Design a folding rotor arm for a small quadcopter. Datum: the pivot axis and the underside of the arm's eye; y runs along the arm, z up, with the hull toward -x.

- Pivot: a fixed pin, 4.6 mm near its foot and 4.8 mm at the top, between faces at z -0.05 and 4.9. The arm swings 100°.
- Hold: a spring tab on the hull presses a round bump of 2.2 mm toward the pivot at 184° from +x, centred at radius 6. It must hold both end positions. A block above the eye stops the open arm: its face stands at 50° from +x, in a room of radius 5.2 mm that ends at z 6.8.
- Motor: at (3.5, 66.6), base 14 mm, three M1.6 threads on a 9 mm circle, screwed from below. The rotor stands 13.9 mm above the motor's seat.
- Folded, the rotor passes under a cup at z 14.6.
- Five wires, three from the motor and two from a lamp at y 41, run to the pivot and go down into the hull there. They are laid in from below. A separate plate closes the underside and carries the lamp.
- A blade guard clips on a 14.4 mm round step, centred 5.2 mm beyond the motor.

Peak lift is 0.83 N, motor torque 8.3 mN m, and a knock at the motor 10 N. Make 100,000 a year.

The folded rotor decides the shape. With the motor level with the top of the eye, at about z 4.7, the rotor would reach z 18.6 and hit the cup at 14.6. So the arm slopes down and puts the seat at z -2, which leaves 2.7 mm.

I make it a channel, open below, in injection-moulded ABS with 1 mm walls. The wires lie in it, and the mould needs no slides. Two bosses take the plate's screws. The motor's seat is 1.4 mm thick where the screws bear, and thins to 0.8 mm at its edge toward the pivot.

The eye is 11 mm across and 4.85 mm high, with 0.1 mm of play endwise. Two notches lie at radius 6, each a degree past its end position, so the tab keeps pushing the arm against its stop. A raised dog on the eye meets the hull's block.

The weakest section is beside the pivot, where a pocket lets the wires dive. Counting only its side webs, 5.2 mm wide and 4.7 high, the knock gives 10 × 61 / 19 = 32 MPa. That is close to what ABS bears, so a drop test must prove it.

When a knock pushes the open arm further open, only the dog holds it, against 10 × 66.7 / 4.2 = 159 N. A dog 1.7 mm high, which the room above the eye allows, would meet the block on a face of 1.6 by 1.65 mm. That is 60 MPa, and ABS yields at about 45. So I make the dog 3.2 mm high, which gives 159 / (1.6 × 3.15) = 32 MPa. That is as much as the webs bear, and the drop test must prove it too.

This dog reaches z 8.05, and doesn't fit the hull until its room is higher. I ask the hull's designer to end the room at z 8.3 instead of 6.8, to raise its roof by the same 1.5 mm, and to let the block still reach down to z 4.9. The dog leans 0.6° for the mould, so I also ask for a block that leans as much, narrower toward its lower end. Then they meet flat; against an upright block, only the dog's foot would bear. The room's outer wall must stay within 6.4 mm of the pivot: the blades reach 58.8 mm from the motor's axis, so on the open arm their tips pass 66.7 − 58.8 = 7.9 mm from the pivot.

The model, in FreeCAD:

```python
"""Right rear arm."""

import math
import FreeCAD as App
import Part
from FreeCAD import Vector

WALL = 1.0
DRAFT = math.tan(math.radians(0.6))
PILOT = 1.1
BOSS, WELL = 3.3, 5.5  # outside of a screw boss, and of the well that sinks a head
REAR_SWING = 100
EYE_D = 11
EYE_HIGH = 4.85
PIN_D = 4.6
POST_D = 6.4
EYE_PLAY = 0.1  # on the diameter, and endwise; greased
TAB_LEAN = 4
NOTCH_R = 6
NOTCH_D = 2.2
NOTCH_LEAD = 1
DOG_ANGLES, DOG_R, DOG_HIGH = (150, 270), 5, 3.2  # on top of the eye, it stops the open arm; its height bears a knock
REAR_ARM = dict(swing=REAR_SWING, motor=(3.5, 66.6), seat=-2, root=12, flare=14, screws=[(2, 26), (3.5, 55.6)],
                rows=[(0, -5.4, 5.4, 4.7), (12, -5.4, 5.6, 4.7), (22, -4.6, 6.9, 3.7), (46, -2.6, 8.4, 1.3), (52, -2.4, 8.8, 0.4), (56, -2.4, 9.2, -1.4), (62, -2.8, 9.8, -2)],
                keel=[(0, 0), (8, 0), (16.5, -3.8), (22, -7.1), (58, -11), (90, -11)])
SEAT_D, SEAT_WALL, ARM_CHAMFER = 19.4, 1.4, 1.2
GUARD_D, GUARD_OUT, GUARD_HIGH = 14.4, 5.2, 6.2  # the step that a propeller guard clips on
COVER_THICK, COVER_START, WIRE_WAY = 1.2, 10, (-3.1, 2.7)
BASE_D = 14
MOTOR_HOLES, MOTOR_HOLE_R = (90, 210, 330), 4.5  # three M1.6 on a 9 circle


def polar(centre, radius, degrees):
    return centre[0] + radius * math.cos(math.radians(degrees)), centre[1] + radius * math.sin(math.radians(degrees))


def point(u, v, w, axis):
    return Vector(*{"x": (w, u, v), "y": (u, w, v), "z": (u, v, w)}[axis])


def rectangle(u0, u1, v0, v1):
    return [(u0, v0), (u1, v0), (u1, v1), (u0, v1)]


def ring_sector(inner, outer, start, end):
    return [polar((0, 0), radius, start + (end - start) * k / 4) for radius, steps in ((outer, range(5)), (inner, range(4, -1, -1))) for k in steps]


def outline(corners, w, axis="z", inset=0):
    """The closed wire of these corners at height w, moved inward by inset."""
    spots = [Vector(u, v, 0) for u, v in corners]
    hand = math.copysign(1, sum(a.cross(b).z for a, b in zip(spots, spots[1:] + spots[:1])))
    tips = []
    for k, spot in enumerate(spots):
        come, go = (spot - spots[k - 1]).normalize(), (spots[(k + 1) % len(spots)] - spot).normalize()
        turn = math.atan2(come.cross(go).z, come.dot(go))
        left = Vector(0, 0, 1).cross(come + go).normalize()
        tip = spot + left * (hand * inset / math.cos(turn / 2))
        tips.append(point(tip.x, tip.y, w, axis))
    return Part.Wire([Part.makeLine(a, b) for a, b in zip(tips, tips[1:] + tips[:1])])


def stack(corners, levels):
    """An outline lofted through levels of (height, inset): drafts, chamfers and crowns."""
    return Part.makeLoft([outline(corners, w, "z", inset) for w, inset in levels], True, True)


def slab(corners, w0, w1, axis="z"):
    """An outline extruded square."""
    return Part.Face(outline(corners, w0, axis)).extrude(point(0, 0, w1 - w0, axis))


def taper(corners, w0, w1):
    """An outline extruded with draft, full size at w0."""
    return stack(corners, [(w0, 0), (w1, abs(w1 - w0) * DRAFT)])


def rib(corners, root, tip):
    """An outline extruded with draft, true size at its tip."""
    return stack(corners, [(root, -abs(tip - root) * DRAFT), (tip, 0)])


def rod(centre, steps):
    """A solid of revolution through steps of (height, diameter)."""
    x, y = centre
    profile = [(x, steps[0][0]), *((x + d / 2, w) for w, d in steps), (x, steps[-1][0])]
    solid = Part.Face(outline(profile, y, "y")).revolve(Vector(x, y, 0), Vector(0, 0, 1), 360)
    if solid.Volume < 0:
        solid.reverse()
    return solid


def post(centre, root, tip, d):
    """A boss, or the core pin of a hole, with draft; d at its tip."""
    return rod(centre, [(root, d + 2 * abs(tip - root) * DRAFT), (tip, d)])


def pilot(centre, mouth, floor):
    return rod(centre, [(mouth - 0.1, PILOT + 0.4), (mouth + 0.1, PILOT), (floor, PILOT)])


def along(line, y):
    """The height of a polyline at y."""
    return next(z0 + (z1 - z0) * (y - y0) / (y1 - y0) for (y0, z0), (y1, z1) in zip(line, line[1:]) if y <= y1)


def across(profile):
    """A side profile, right across the product."""
    return slab(profile, -60, 60, "x")


def arm_beam(arm, inset=0):
    sections = []
    for y, inner, outer, top in arm["rows"]:
        keel, edge = along(arm["keel"], y), ARM_CHAMFER - 0.5 * inset
        side = [(-(DRAFT * (z - keel) + inset + cut), z) for z, cut in ((-14 - inset, 0), (top - inset - edge, 0), (top - inset, edge))]
        sections.append(outline([*((outer + d, z) for d, z in side), *((inner - d, z) for d, z in reversed(side))], y, "y"))
    return Part.makeLoft(sections, True, True)


def arm_skin(arm, inset=0):
    (x, y), keel = arm["motor"], arm["keel"][-1][1]
    top = arm["seat"] - SEAT_WALL * bool(inset)
    seat = rod((x, y), [(keel - 3 - inset, SEAT_D + 0.06 - 2 * inset), (top - 0.5, SEAT_D - 0.2 - 2 * inset), (top, SEAT_D - 1.2 - 2 * inset)])
    guard = post((x, y + GUARD_OUT), keel - 3 - inset, keel + GUARD_HIGH - inset, GUARD_D - 2 * inset)
    return arm_beam(arm, inset).fuse([seat, guard])


def below_keel(arm, rise=0):
    return across([(-9, rise), *((y, z + rise) for y, z in arm["keel"][1:]), (100, -20), (-9, -20)])


def cover_plan(arm):
    """Toward the eye the cover is only a tongue between the walls."""
    inner, outer = WIRE_WAY
    return [(inner, COVER_START), (outer, COVER_START), (outer, arm["root"]), (20, arm["root"]), (20, 110), (-20, 110), (-20, arm["root"]), (inner, arm["root"])]


def cover_screws(arm):
    """Where the heads bear."""
    return [(u, v, along(arm["keel"], v) + 1.4) for u, v in arm["screws"]]


def arm_channel(arm):
    """An arm: open below, with the eye and its two detent notches, the motor's seat and the notch for a guard."""
    (x, y), seat, keel = arm["motor"], arm["seat"], arm["keel"][-1][1]
    (inner, outer), flare = WIRE_WAY, arm["flare"]
    bosses = [post((u, v), 12, z + WALL, BOSS) for u, v, z in cover_screws(arm)]

    channel = arm_skin(arm)
    channel = channel.cut([below_keel(arm), below_keel(arm, COVER_THICK).common(slab(cover_plan(arm), -25, 10))])
    channel = channel.fuse([rod((0, 0), [(0, EYE_D), (EYE_HIGH, EYE_D - 0.1)]),
                            taper(ring_sector(POST_D / 2 + 0.2, DOG_R, *DOG_ANGLES), EYE_HIGH - 0.5, EYE_HIGH + DOG_HIGH)])

    guard_seat = rib(rectangle(x - 3.4, x + 3.4, y + 9.3, y + 15), 12, keel + COVER_THICK)
    hollow = arm_skin(arm, WALL).common(taper([(inner, 5.8), (outer, 5.8), (outer, flare), (20, flare + 46), (20, 110), (-20, 110), (-20, flare + 56), (inner, flare)], -18, 12))
    channel = channel.cut(hollow.cut([*bosses, guard_seat]))

    leads = Part.makeBox(3.6, 2.8, 3, Vector(x - 1.8, y - 7.2, seat - 2))
    leads = leads.makeFillet(0.8, [e for e in leads.Edges if e.BoundBox.ZLength > 1])
    channel = channel.cut([
        rod((0, 0), [(-1, PIN_D + EYE_PLAY - 0.06), (EYE_HIGH - 0.3, PIN_D + EYE_PLAY + 0.18), (EYE_HIGH + 0.1, PIN_D + 1)]),
        *(post(polar((0, 0), NOTCH_R, 180 + TAB_LEAN + turn), EYE_HIGH + DOG_HIGH + 1, -0.1, NOTCH_D) for turn in (-NOTCH_LEAD, arm["swing"] + NOTCH_LEAD)),
        taper(rectangle(-3, 2.6, 3.7, 7), -1, EYE_HIGH - 1.3),  # the leads dive into the hull here
        rib(rectangle(x - 2.2, x + 2.2, y + 10.4, y + 15), 12, keel + 2.3),
        rod((x, y), [(seat - 2, 4), (seat, 4), (seat, BASE_D + 0.2), (seat + 1, BASE_D + 0.4)]), leads,  # shaft end and base, motor leads
        *(Part.makeCylinder(0.9, 3, Vector(*polar((x, y), MOTOR_HOLE_R, a), seat - 2)) for a in MOTOR_HOLES),
        *(pilot((u, v), z + WALL, z + 4.6).fuse(post((u, v), z - 3, z + WALL, WELL - 0.2)) for u, v, z in cover_screws(arm))])
    return channel.removeSplitter()


result = arm_channel(REAR_ARM)
Part.show(result)
```
